Staff and cables must be kept out of a gear pair that swings an X-ray column. All sizes are from the swing axis. A toothed arc with a tip radius of 195 mm swings until its end teeth lie about 4 mm below the axis on either side. Its pinion, 100 mm over the tips, sits 235 mm straight above. The gears occupy the space from 4 to 59 mm behind a steel carriage plate, and a flat cover stands behind them at 61 mm. The cover is cut away within 174 mm of the axis, and from there down, because the arc is bolted through it to the swinging column. Design the wall round the edge, between plate and cover, for 150 machines a year. Cables pass 218 mm to the side of the axis. The arc's hub reaches 44 mm below the axis in the middle, so the underside must stay open.

The wall follows the gears' outline with as few bends as possible: two upright sides, two slopes and a short top, four bends in one strip. It is 2 mm S235, laser-cut and bent, which suits 150 a year and can be welded to a steel cover.

The sides stand 212 mm out. The inner faces are then 15 mm from the arc's tips, and 6 mm is left to the cables outside. The top's inner face is 288 mm above the axis, 3 mm over the pinion. The sides run down to 25 mm below the axis, past the lowest teeth at full swing, and the bottom stays open for the hub.

The strip is 60.5 mm wide. It meets the cover and stops 0.5 mm short of the carriage plate, so it does not hold the cover off its supports.

The band alone does not keep fingers out. When the arc swings to one side, a hand can pass through the cover's opening or the open bottom on the other side, and over the arc's end into the teeth at the pinion; the 15 mm beside the tips admits a finger. So a second 2 mm strip, as wide as the first, is welded to the cover on each side of the pinion, with its inner face 199 mm from the axis. It starts 4 mm from the pinion's tips, follows the arc down to the axis's height, runs straight on to the band's lower edge and is turned out to the side there to meet the band, so that only 4 mm is left over the arc's teeth. The arc's designer is asked for one more tooth at each end: without it, the last tooth runs past the strip's start at full swing and leaves about 17 mm open to the pinion, and the guard does not keep fingers out. With the longer arc there are always teeth under the strip's start, and on the other side the arc ends about 20 mm below the axis, still above the band's lower edge.

The part in CadQuery (millimetres):

```python
"""Angle guard band: the wall round the gears, between carriage plate and cover; open beneath.

A strip on each side of the pinion lies close over the arc. The strips keep fingers from the teeth at the pinion
only if the arc has one more tooth at each end.

The swing axis runs along y at x = 0, z = 955; the carriage plate's rear face is at y = 851.
"""

import math
import cadquery as cq

SHEET = 2
REAR_PLATE_Y = (831, 851)
ANGLE_GUARD_Y = (912, 914)

START_Y = REAR_PLATE_Y[1] + 0.5
WIDTH = ANGLE_GUARD_Y[0] - START_Y

GUARD_PATH = [(212, 930), (212, 1050), (30, 1245), (-30, 1245), (-212, 1050), (-212, 930)]
AXIS_Z, STRIP_R = 955, 199                                  # the strips' inner faces lie 4 mm over the arc's tips
STRIP_START = math.radians(11.1)                            # from upright; 4 mm from the pinion's tips
STRIP_MIDDLE = (STRIP_START + math.pi / 2) / 2
BEND_R = 2 * SHEET


def on_arc(radius, angle):
    """A point (x, z) round the swing axis, at an angle from upright."""
    return radius * math.sin(angle), AXIS_Z + radius * math.cos(angle)


band = (
    cq.Workplane("XZ", origin=(0, START_Y, 0))
    .polyline(GUARD_PATH).close()
    .extrude(-WIDTH)
    .edges("|Y").edges("not <Z").fillet(20)
    .faces("|Y or <Z").shell(-SHEET)
)

outer_r = STRIP_R + SHEET
strip = (
    cq.Workplane("XZ", origin=(0, START_Y, 0))
    .moveTo(*on_arc(STRIP_R, STRIP_START))
    .threePointArc(on_arc(STRIP_R, STRIP_MIDDLE), (STRIP_R, AXIS_Z))
    .lineTo(STRIP_R, 930 + BEND_R)
    .tangentArcPoint((STRIP_R + BEND_R, 930), relative=False)
    .lineTo(212 - SHEET, 930)                               # its foot is turned out to the band
    .lineTo(212 - SHEET, 930 + SHEET)
    .lineTo(STRIP_R + BEND_R, 930 + SHEET)
    .tangentArcPoint((outer_r, 930 + BEND_R), relative=False)
    .lineTo(outer_r, AXIS_Z)
    .threePointArc(on_arc(outer_r, STRIP_MIDDLE), on_arc(outer_r, STRIP_START))
    .close()
    .extrude(-WIDTH)
)

result = band.union(strip).union(strip.mirror("YZ"))
```
